Inside a servo's moulded nylon cover, the free end of a hardened gear pin needs a firm seat. This piece provides it.

Take the cover's ceiling as zero and measure down. The pin is 1.5 mm across and its chamfered end stops 0.3 mm below the ceiling. A round boss hangs from the ceiling around the pin; it is 1.6 mm long and 5.4 mm across at its end, and its hole will be moulded to suit your part, with a 0.15 mm chamfer at its mouth. A steel gear turns on the pin, and its end face comes within 0.3 mm of the boss.

The pin doesn't turn. At stall it pushes sideways with up to 40 N, for two seconds, in either direction. The cover is lowered over the standing pin, unseen by the assembler. Yearly need: 50,000.

Left in bare nylon, a 1.5 mm pin that is pushed to and fro would work its hole loose. A brass ring spreads the load. On the pin, about 1.0 mm of length carries 40 N at 27 MPa; on the plastic, 3 mm across and 1.25 mm long between the hole's chamfer and the ring's own, that falls to about 10.7 MPa.

It is turned from free-cutting bar. The outside is knurled and measures 3.03 mm, for a 3.0 mm hole, so it bites into the moulding and needs no glue. That leaves 1.2 mm of boss around it. The length is the boss's full 1.6 mm, which brings a brass ring flush with the boss's end, where the gear can touch.

The bore is 1.51 mm: close enough to hold the pin, loose enough to slip over it. A 0.15 mm chamfer at both ends finds the pin when the cover comes down, and a 0.2 mm chamfer outside starts the press.

The part in build123d (millimetres):

```python
"""Small bush."""

from collections import namedtuple
from build123d import *

BORE_CHAMFER = 0.15
KNURL_GRIP = 0.03
Pin = namedtuple("Pin", "d length bush_d")
SHORT_PIN = Pin(1.5, 10, 3)
BUSH_PLAY = 0.01
BUSH_L = 1.6
BASE = (Align.CENTER, Align.CENTER, Align.MIN)


def bore_edges(builder):
    return builder.edges().filter_by(GeomType.CIRCLE).filter_by(lambda e: e.is_closed).sort_by(SortBy.RADIUS)[:2]


pin = SHORT_PIN

with BuildPart() as part:
    Cylinder((pin.bush_d + KNURL_GRIP) / 2, BUSH_L, align=BASE)
    chamfer(part.edges().group_by(Axis.Z)[0], 0.2)
    Cylinder((pin.d + BUSH_PLAY) / 2, BUSH_L, align=BASE, mode=Mode.SUBTRACT)
    chamfer(bore_edges(part), BORE_CHAMFER)

result = part.part
```
